Please design the carrying handle of a small wooden gift basket. It turns on two rivets, and the pivot axis is the datum.

The rim is 150 mm across and its top lies 9.5 mm above the axis. The table is 98.5 mm below. The handle's ends lie against the outside of the rim, each held by a rivet with a 3 mm shank and a 9.5 mm head.

- Lift: 30 N at the middle, as proof.
- Clear height under the middle: at least 110 mm above the rim.
- Top: no more than 160 mm above the rim. Width: 180 mm at most, rivet heads included.
- It must swing over the rim to horizontal or lower, both ways, and stay at any angle without a catch. With the handle upright, the push needed at its top must stay under 0.24 N, or the empty basket tips.

It is held in a bare hand, indoors. Yearly need: 20,000.

Staying at any angle needs friction that lasts, so I let the handle be its own spring. It is a steamed beech strip, 13 × 5 mm, dried on a form that leaves it 12° open. Sprung in by 23 mm, each leg presses on its rivet's head with about 12 N. That gives 2 × 0.35 × 12 × 3.4, or about 30 N mm, against the 13 N mm that the handle's own weight needs. Upright, it takes 0.21 N at the top to move, just under the tipping limit. Creep will lower this, and needs a test.

The arch is a half circle of 75 mm inside radius on straight legs. It leaves 127 mm clear above the rim, and swings past the rim until it meets the table at about 131°.

Under 30 N the crown sees at most 23 MPa from the load and 33 MPa from the springing, a little over half of what beech bears. The legs run on for 10.4 mm below the 3.2 mm holes, so that the rivets can't tear out. The edges are rounded to 1.5 mm for the hand.

CAD program (CadQuery, mm):

```python
"""Handle. The origin lies on the pivot axis."""

import cadquery as cq

RIM_D = 150
BAND_H = 19
HANDLE_W, HANDLE_T, HANDLE_EDGE = 13, 5, 1.5
HANDLE_RISE = 132  # above the rim
HANDLE_TAIL = 12  # below the pivot
PIVOT_DROP = BAND_H / 2  # below the rim
PIVOT_HOLE = 3.2  # for a 3 mm split rivet
LEG_X = RIM_D / 2 + HANDLE_T  # outside of a leg
ARCH_R = LEG_X - HANDLE_T / 2  # centre line
ARCH_Z = PIVOT_DROP + HANDLE_RISE - LEG_X

path = (
    cq.Workplane("XZ")
    .moveTo(-ARCH_R, -HANDLE_TAIL)
    .lineTo(-ARCH_R, ARCH_Z)
    .threePointArc((0, ARCH_Z + ARCH_R), (ARCH_R, ARCH_Z))
    .lineTo(ARCH_R, -HANDLE_TAIL)
    .wire()
)
section = cq.Sketch().rect(HANDLE_T, HANDLE_W).vertices().fillet(HANDLE_EDGE)
pivot = cq.Workplane("YZ").circle(PIVOT_HOLE / 2).extrude(LEG_X + 1, both=True)

handle = (
    cq.Workplane("XY", origin=(-ARCH_R, 0, -HANDLE_TAIL))
    .placeSketch(section)
    .sweep(path)
    .cut(pivot)
)

result = handle
```
